Cooling air for a survey boat's electronics, about 59 m³/h, comes up through the floor of its equipment box, some 110 mm above the lake. This piece stands on that floor, must keep spray, leaves and fingers out, and carries the fan. The floor is 2 mm sheet with a round hole of 116.6 mm; four 4.2 mm tapping screws come up through it on a 105 mm square about the same centre. The fan is 120 mm square and 25 mm high, has a 116 mm opening, and is screwed down from above with four more of that diameter on the same 105 mm square. With the fan on, the whole must pass a window 146 mm high on its way in. One goes in each boat, 30 a year.

Spray has to lose its speed before it reaches the fan, and then run back out.

- **Baffles:** two, from opposite walls, each reaching 6 mm past the middle. They overlap by 12 mm, so nothing that flies straight up gets through. They fall 8 mm towards their free edges and drip back to the hole. The gaps beside them are 53 mm wide, about 6,000 mm², so the air runs at roughly 3 m/s.
- **Body:** 122 mm square and 100 mm high, with 2 mm walls. With the fan and a 5 mm spigot it is 130 mm high, or 134 with screw heads, and passes the window.
- **Spigot:** 116 mm across. It stands 3 mm below the floor, so water drips clear.
- **Grille:** bars leave 10 mm slots.
- **Posts:** four at full height, with 3.3 mm pilots that take screws from both ends.

Powder printing in PA12 builds the enclosed baffles in one piece, without supports.

CAD program (CadQuery, mm):

```python
"""Air stack. Stands on the floor over the intake, and carries the bay fan. Two baffles throw spray back, and it runs out through the spigot"""

import cadquery as cq

SHEET = 2
STACK, STACK_SPIGOT, STACK_BAFFLES, BAY_FAN, BAY_FAN_HOLES = (122, 100), 116, ((1, 30), (-1, 80)), (120, 25, 116), 105
STACK_R = 16
STACK_POST = 10
STACK_PILOT = 3.3
AIR_WALL = 2
BAFFLE_FALL = 8
SPIGOT_LENGTH = SHEET + 3
SPIGOT_LEAD = 0.8
GRILLE_BAR, GRILLE_PITCH, GRILLE_BARS = 1.5, (11.5, 30), (9, 3)  # in the spigot: width of a bar, then pitch and number of bars in x and y


def grid(size):
    return [(i * size[0] / 2, j * size[1] / 2) for i in (-1, 1) for j in (-1, 1)]


STACK_HOLES = grid((BAY_FAN_HOLES, BAY_FAN_HOLES))


def grille(plane, thick):
    """Crossed bars, which keep fingers and leaves out of an air hole."""
    along_y = plane.rarray(GRILLE_PITCH[0], 1, GRILLE_BARS[0], 1).rect(GRILLE_BAR, STACK_SPIGOT).extrude(thick)
    along_x = plane.rarray(1, GRILLE_PITCH[1], 1, GRILLE_BARS[1]).rect(STACK_SPIGOT, GRILLE_BAR).extrude(thick)
    return along_y.union(along_x)


side, high = STACK
outside = cq.Workplane("XY").rect(side, side).extrude(high).edges("|Z").fillet(STACK_R)

inside = (
    cq.Workplane("XY", origin=(0, 0, AIR_WALL))
    .rect(side - 2 * AIR_WALL, side - 2 * AIR_WALL)
    .extrude(high - 2 * AIR_WALL)
    .edges("|Z")
    .fillet(STACK_R - AIR_WALL)
)
posts = cq.Workplane("XY").pushPoints(STACK_HOLES).circle(STACK_POST / 2).extrude(high)
stack = outside.cut(inside.cut(posts))

for s, z in STACK_BAFFLES:
    baffle = (
        cq.Workplane("XZ")
        .polyline([(s * x, z + rise) for x, rise in ((side / 2 - 1, 0), (side / 2 - 1, AIR_WALL), (-6, AIR_WALL - BAFFLE_FALL), (-6, -BAFFLE_FALL))])
        .close()
        .extrude(side / 2 - 1, both=True)
    )
    stack = stack.union(baffle.intersect(outside))

spigot_end = cq.Workplane("XY", origin=(0, 0, -SPIGOT_LENGTH))
spigot = spigot_end.circle(STACK_SPIGOT / 2).extrude(SPIGOT_LENGTH).faces("<Z").edges().chamfer(SPIGOT_LEAD)
air = (
    spigot_end.circle(STACK_SPIGOT / 2 - AIR_WALL)
    .extrude(SPIGOT_LENGTH + AIR_WALL)
    .cut(grille(spigot_end, SPIGOT_LENGTH + AIR_WALL))
)
stack = stack.union(spigot).cut(air)

result = (
    stack.faces(">Z")
    .workplane(origin=(0, 0, high))
    .hole(BAY_FAN[2], AIR_WALL)
    .pushPoints(STACK_HOLES)
    .hole(STACK_PILOT, high)
)
```
